- Keeps a self-closing platform gate from opening outward. One behind each of four hinges, 800 a year.
- Datum: the hinge's middle height and pin axis, seen from behind.
- Post: 30 wide with corners rounded to 6, middle 21 to one side. Two M8 hinge screws come through it, 27 above and below.
- Gate upright: 30 wide with corners rounded to 4, middle 21 to the other side, its rear face level with the post's. Two M8 nuts stand on it, 21 above and below, 15 across corners.
- Load: 500 N outward at the gate's free edge, 326 from the pin, is met where the upright's flat rear face ends, 32 from the pin. Shared by two stops, that is 2.5 kN each.
- Repeated slamming, outdoors.

The hinge screws already come through the post, so the stop is also their nut plate. It is a flat 10 mm plate with two M8 threads, laser-cut and tapped, with no separate nuts.

The body is 80 mm high and covers the post. From it a tongue reaches across the whole upright. The tongue is 24 mm high, which passes between the gate's nuts with 1.5 mm to each corner, and the body ends 3.5 mm short of them.

At the tongue's root, 2.5 kN × 22 mm over 400 mm³ gives about 140 MPa. S355 leaves room for slamming. The push also pries the plate about the outer end of the post's flat face: 2.5 kN × 62 / 9, shared by two screws, puts about 8.6 kN on each, which a full 10 mm of thread takes. Corners are rounded to 4 mm, including those at the tongue's root.

CAD program (OpenSCAD, mm):

```openscad
// Gate stop. Backs the hinge's bolts; its tongue lies across the stile and keeps the leaf from opening outward.

$fn = 96;

DECK_Y = 370;
RAIL = 30;
RAIL_Y = DECK_Y - RAIL / 2;
GATE_Y = 313;
HINGE_H = 80;
HINGE_BOLT_Z = 27;  // on the post
HINGE_BOLT_Y = (RAIL_Y - GATE_Y) / 2;
GATE_STOP_T = 10;

eps = 0.01;

// A polygon with its corners rounded.
module outline(points, r) {
    offset(r = r) offset(delta = -r)
        offset(r = -r) offset(delta = r)
            polygon(points);
}

y = HINGE_BOLT_Y;
tip = HINGE_BOLT_Y + RAIL / 2;

difference() {
    linear_extrude(GATE_STOP_T)
        outline([
            [-tip, -HINGE_H / 2], [y - 11, -HINGE_H / 2],
            [y - 11, -12], [tip, -12],
            [tip, 12], [y - 11, 12],
            [y - 11, HINGE_H / 2], [-tip, HINGE_H / 2]
        ], 4);

    for (side = [-1, 1])
        translate([-y, side * HINGE_BOLT_Z, -eps])
            cylinder(r = 4, h = GATE_STOP_T + 2 * eps);  // M8
}
```
